A turning work holder for spray painting sits on an upright spindle, and this part joins them. Heights count from the spindle's shoulder, 24 mm across. Above it the spindle is 19.96 mm in diameter and ends at 38 mm. A key 6 mm wide and 32 mm long stands 2.5 mm proud of it, centred at 19 mm.

The holder's base is a steel cross 8 mm thick with a 34 mm hole, and its underside must lie at 40 mm. It is joined to this part for good. The whole holder has to lift off the spindle so that the seal below can be changed, yet must not creep upward in use. It carries 10 kg of work and starts and stops with up to 30 N m. Paint mist settles on it. The machine has two, so 120 are made a year.

Lifting off for service calls for a sliding fit, and the 30 N m calls for the key. The hub is turned from S235 bar, because it is welded to the steel cross and this grade welds without preheating.

The body is 40 mm in diameter and 40 mm high, and it rests on the spindle's shoulder. Above it a spigot of 33.8 mm, 8 mm high, enters the cross's hole and centres it for welding, flush with its top.

The bore is reamed to 20 mm after the cross is welded on, because the weld draws it in and the sliding fit has only 0.04 mm of play. The keyway is 6 mm wide and 2.8 mm deep and runs right through, so it can be broached in one pull. At 30 N m the key carries 3 kN on 26 × 2.5 mm, or 46 MPa.

An M6 set screw enters at 19 mm, over the key's middle. It presses on the key and not on the ground seat, so no burr stops the hub from lifting off.

Nor does paint. The bore and the keyway end 10 mm above the spindle, and if they were left open there, mist would run into the fit and glue it. A push-in plastic cap for a 20 mm bore closes them. Its head of 28 mm covers the keyway, whose corners lie on a circle of 26.3 mm, and its shank of at most 8 mm stays at least 2 mm clear of the spindle.

The part in build123d (millimetres):

```python
"""Rack hub."""

from build123d import *

KEYWAYS = {10: (3, 1.4), 18: (6, 2.8), 20: (6, 2.8), 22: (6, 2.8)}  # DIN 6885, by bore: width, depth in the hub
HUB_H = 40
SPIDER_T = 8
HUB_BORE = 20
HUB_SPIGOT = 34
X, Y, Z = Vector(1, 0, 0), Vector(0, 1, 0), Vector(0, 0, 1)
LOW = (Align.CENTER, Align.CENTER, Align.MIN)
CUT = Mode.SUBTRACT


def place(origin, z=Z, x=None):
    """A place whose own z and x point the given ways."""
    return Location(Plane(origin, x_dir=x or (Y if abs(Vector(z).X) > 0.9 else X), z_dir=z))


def block(x0, x1, y0, y1, z0, z1, mode=Mode.ADD):
    with Locations(((x0 + x1) / 2, (y0 + y1) / 2, (z0 + z1) / 2)):
        Box(abs(x1 - x0), abs(y1 - y0), abs(z1 - z0), mode=mode)


def rod(points, way, d, length, mode=Mode.ADD):
    with Locations(*[place(p, way) for p in points]):
        Cylinder(d / 2, length, align=LOW, mode=mode)


def drill(points, way, d, depth):
    rod(points, way, d, depth, CUT)


def turned(*corners, edge=0.5):
    """Revolves corners (diameter, z), given anticlockwise; square outer corners get a chamfer."""
    points, outline = [Vector(d / 2, z) for d, z in corners], []
    for k, p in enumerate(points):
        a, b = p - points[k - 1], points[(k + 1) % len(points)] - p
        size = min(edge, 0.4 * a.length, 0.4 * b.length)
        square = edge and p.X > 0 and a.normalized().cross(b.normalized()).Z > 0.99
        outline += [p - a.normalized() * size, p + b.normalized() * size] if square else [p]
    with BuildSketch(Plane.XZ) as section:
        Polygon(*outline, align=None)
    revolve(section.sketch, Axis.Z)


def keyway(bore, z0, z1):
    width, depth = KEYWAYS[bore]
    block(0, bore / 2 + depth, -width / 2, width / 2, z0, z1, CUT)


HUB_KEY_Z = HUB_H / 2 - 1

with BuildPart() as hub:
    turned((HUB_BORE, 0), (40, 0), (40, HUB_H), (HUB_SPIGOT - 0.2, HUB_H), (HUB_SPIGOT - 0.2, HUB_H + SPIDER_T), (HUB_BORE, HUB_H + SPIDER_T))
    keyway(HUB_BORE, 0, HUB_H + SPIDER_T)  # right through for the broach; a push-in cap covers its top and the bore's
    drill([(20, 0, HUB_KEY_Z)], -X, 6, 14)  # the set screw bears on the key

result = hub.part
```
